- Hinge pin between a gripper's crank and the forked link that it drives.
- Link: 27 mm over its two cheeks, with a 9.7 mm gap in the middle. Each cheek has a 4.02 mm hole, countersunk at 90° to 5.6 mm on the outside.
- Crank: 8 mm thick, centred in the gap, turning on the pin in two dry plastic bushes of 4 mm bore.
- Up to 0.95 kN across the pin; the joint swings by up to 39°, now and then.
- It is pushed in by hand from one side, must come out again for service, and must neither stand proud nor squeeze the cheeks together.
- Indoor air, no grease; 3,000 a year.

A plain 4 mm pin fits the bushes and slides through both cheeks, so something must hold it at each end without clamping the fork. I tap both ends M2.5 for countersunk screws and make the pin 24.6 mm long, 1.2 mm short of each outer face. A 3.2 mm countersink in each end continues the cheek's cone. The screw head then seats on pin and cheek together, and tightening cannot draw the cheeks in.

The threads are 7.6 mm deep and reach just past the cheeks' inner faces, so the loaded section there is a ring 4 mm outside and 2.5 mm inside, 7.7 mm². Half of 0.95 kN shears it at 62 MPa.

Stainless 420 needs no plating. It is turned and tapped, tempered to 33 HRC for toughness, then ground, since the dry bushes want a smooth journal.

CAD program (FreeCAD, mm):

```python
"""Crank pin."""

import FreeCAD as App
import Part
from FreeCAD import Vector

PITCH = {2: 0.4, 2.5: 0.45, 3: 0.5, 4: 0.7}
SINK_D = 5.6  # head of a countersunk M2.5
LINK_HALF = 13.5
CRANK_PIN_D = 4
PIN_THREAD = 7.6
PIN_SINK_D = 3.2
PIN_EDGE = 0.15
CRANK_PIN_L = 2 * LINK_HALF - (SINK_D - PIN_SINK_D)  # both screw heads seat in its ends, so they can't draw the cheeks in


def drilled_depth(size, depth):
    return depth + 2 * PITCH[size]


def tapped(size, depth, point, inward):
    """A blind thread and its core hole, inward from the point."""
    thread = Part.makeCylinder(size / 2, depth, point, inward)
    core = Part.makeCylinder((size - PITCH[size]) / 2, drilled_depth(size, depth), point, inward)
    return thread.fuse(core)


def faces_at(x, y, half):
    """The same spot on both faces of a flat piece, each with its direction inward."""
    return (Vector(x, y, half), Vector(0, 0, -1)), (Vector(x, y, -half), Vector(0, 0, 1))


pin = Part.makeCylinder(CRANK_PIN_D / 2, CRANK_PIN_L, Vector(0, 0, -CRANK_PIN_L / 2))
pin = pin.makeChamfer(PIN_EDGE, [e for e in pin.Edges if isinstance(e.Curve, Part.Circle)])
for point, inward in faces_at(0, 0, CRANK_PIN_L / 2):
    pin = pin.cut(tapped(2.5, PIN_THREAD, point, inward))
    # a 90 degree countersink is as deep as its radius
    pin = pin.cut(Part.makeCone(PIN_SINK_D / 2, 0, PIN_SINK_D / 2, point, inward))

result = pin.removeSplitter()
Part.show(result)
```
